- The hard inside of a stop post that hangs under a robot's forearm. A soft sleeve over it, Ø25 outside, touches a fixed block first.
- Datum: the elbow's axis and the forearm's underside. The post's centre is at radius 70.
- Forearm floor: aluminium, 13 mm thick. Cables lie on it, so nothing may stand above it.
- The block's end face reaches from 8 to 26 mm below the underside; the arm under it begins at 26 mm.
- The sleeve touches at 145.1°. The core must be solid before 146.6°, since the forearm hits the base at 146.75°.
- Load: a stalled drive, 98 N m, so 1.4 kN at the block.
- Needed: 150 a year.

Between soft and solid contact there is 1.5° at most. A barrel of Ø22 leaves 1.5 mm for the sleeve, which at this radius is 1.25°, so the core is solid at about 146.4°.

The post is 24 mm long. It overlaps the block by 16 mm and clears the arm below by 2 mm.

Post and stud are one piece, turned from tempered 42CrMo4. The M16 × 1.5 stud is 13 mm long and ends flush with the floor. A Ø25 foot, 2 mm thick, is drawn against the forearm and keeps the bending off the thread. At the barrel's root, 1.4 kN on a 14 mm lever makes about 19 MPa; a hard blow brings more, hence the strong steel.

An 8 mm hexagon socket in the free end tightens it from below. The relief under the foot lets the thread run out, so that the foot seats fully.

The model, in FreeCAD:

```python
"""Elbow post core, drawn upside down: the origin is on the post's own axis at the forearm's underside, and +z points down in the robot."""

import math
import FreeCAD as App
import Part
from FreeCAD import Vector


class FORE:
    floor = 13


POST_D = 25


class CORE:  # in one piece with its stud, and as long as the sleeve
    stud = 16
    foot_t = 2
    relief = 2.5
    relief_d = 13.8
    socket = 8
    socket_l = 8
    drill = 7.9
    drill_l = 11


class ELBOW_POST:  # its core would meet the block at 146.4 degrees, and the forearm the base's fitting only at 146.75
    h = 24
    barrel = 22
    stud_l = FORE.floor


def spun(outline):
    """A solid of revolution about z, from (diameter, z) corners."""
    points = [Vector(d / 2, 0, z) for d, z in outline]
    face = Part.Face(Part.makePolygon(points + points[:1]))
    return face.revolve(Vector(0, 0, 0), Vector(0, 0, 1), 360)


def hole(place, *steps, point=False):
    """A stepped hole of (diameter, depth) steps below the place."""
    outline, z = [(0, 0)], 0
    for d, depth in steps:
        outline += [(d, z), (d, -depth)]
        z = -depth
    return spun(outline + [(0, z - 0.3 * d * point)]).translated(place)


def chamfered(outline, *corners, size):
    """A (diameter, z) line with the numbered corners broken; its ends stand on flat faces."""
    out = []
    for k, (d, z) in enumerate(outline):
        if k not in corners:
            out.append((d, z))
            continue
        for e, w in (outline[k - 1], outline[(k + 1) % len(outline)]):
            share = size / math.hypot((e - d) / 2, w - z)
            out.append((round(d + (e - d) * share, 3), round(z + (w - z) * share, 3)))
    return out


def hexagon(flats, z):
    r = flats / 2 / math.cos(math.pi / 6)
    points = [Vector(r * math.cos(k * math.pi / 3), r * math.sin(k * math.pi / 3), z) for k in range(6)]
    return Part.Face(Part.makePolygon(points + points[:1]))


def core_outline(post):
    """The broad foot is drawn against the arm, and keeps the bending from the stud."""
    return chamfered([(0, -post.stud_l), (CORE.stud, -post.stud_l), (CORE.stud, -CORE.relief), (CORE.relief_d, -CORE.relief), (CORE.relief_d, 0), (POST_D, 0), (POST_D, CORE.foot_t),
                      (post.barrel, CORE.foot_t), (post.barrel, post.h), (0, post.h)], 1, 8, size=1)


post = ELBOW_POST

core = spun(core_outline(post))
core = core.cut(hole(Vector(0, 0, post.h), (CORE.drill, CORE.drill_l), point=True))
core = core.cut(hexagon(CORE.socket, post.h).extrude(Vector(0, 0, -CORE.socket_l)))

result = core.removeSplitter()
Part.show(result)
```
